- The moving wall between control air (7 bar, below) and paint (18 bar, above) in a pressure regulator. It carries the valve stem, which has no other guide.
- Rim: clamped between flat faces from 67 mm diameter out to 93.7 mm, by six 6.35 mm screws on an 81 mm circle. The upper clamp's inner edge has a 1 mm radius.
- Middle: clamped on a 17.4 mm shank, between a 44 mm gasket above and a 49 mm washer below. The washer's upper edge has a 2 mm radius, so it is flat out to 45 mm.
- Stem travel: 1.7 mm up and 1.5 mm down from flat.
- Worst load: 18 bar from above with no air below, stem on its stop.
- A separate PTFE film covers the paint side.
- The clamp faces may be out of flat by a few hundredths of a millimetre.
- 2,000 a year.

Because a film keeps the paint off, the sheet can be chosen for flexing and sealing: nitrile rubber on nylon fabric. The fabric stops the rubber flowing out of its two clamps.

The free ring runs from the washer's flat at 45 mm to the rim at 67 mm. At 18 bar the rim carries roughly the load on the outer half of it: 1.8 × π/4 × (67² − 56²) = 1.9 kN. Spread round 67 mm at 2.4 mm thick, that is 3.8 MPa of shear, too much for soft rubber alone, so the fabric must hold it in tension. The stem's drop only tilts the sheet; to bow, it must stretch. Stretched about 5%, which nylon fabric takes well short of breaking, it bows 1.5 mm across the 11 mm gap, to a radius of (5.5² + 1.5²) / (2 × 1.5) = 10.8 mm, and pulls with 1.8 × 10.8 = 19 N per mm of width. A stiffer fibre would bow less and pull harder, so keep to nylon. Order a fabric that breaks at no less than 40 N/mm, along and across the weave. Squeezed by 15%, the sheet gives 0.36 mm, ample for faces a few hundredths out of flat.

Travel is small against the 11 mm free width, so a flat disc will do and no moulded convolution is needed. It is die-cut: 93.5 mm outside, a 17.6 mm centre hole that slides over the shank, and six 6.8 mm screw holes.

CAD program (CadQuery, mm):

```python
"""Diaphragm."""

import cadquery as cq

SCREW_CIRCLE, SCREW_COUNT, SCREW_START, SCREW_HOLE = 81, 6, 30, 6.8
SCREW_R = SCREW_CIRCLE / 2
DIAPHRAGM_D = 93.5
DIAPHRAGM_SHEET = 2.4  # 3/32 in; drawn as cut, so it reaches into what squeezes it
STEM_HOLE = 17.6

result = (
    cq.Workplane("XY")
    .circle(DIAPHRAGM_D / 2)
    .circle(STEM_HOLE / 2)
    .extrude(DIAPHRAGM_SHEET)
    .polarArray(SCREW_R, SCREW_START, 360, SCREW_COUNT)
    .circle(SCREW_HOLE / 2)
    .cutThruAll()
)
```
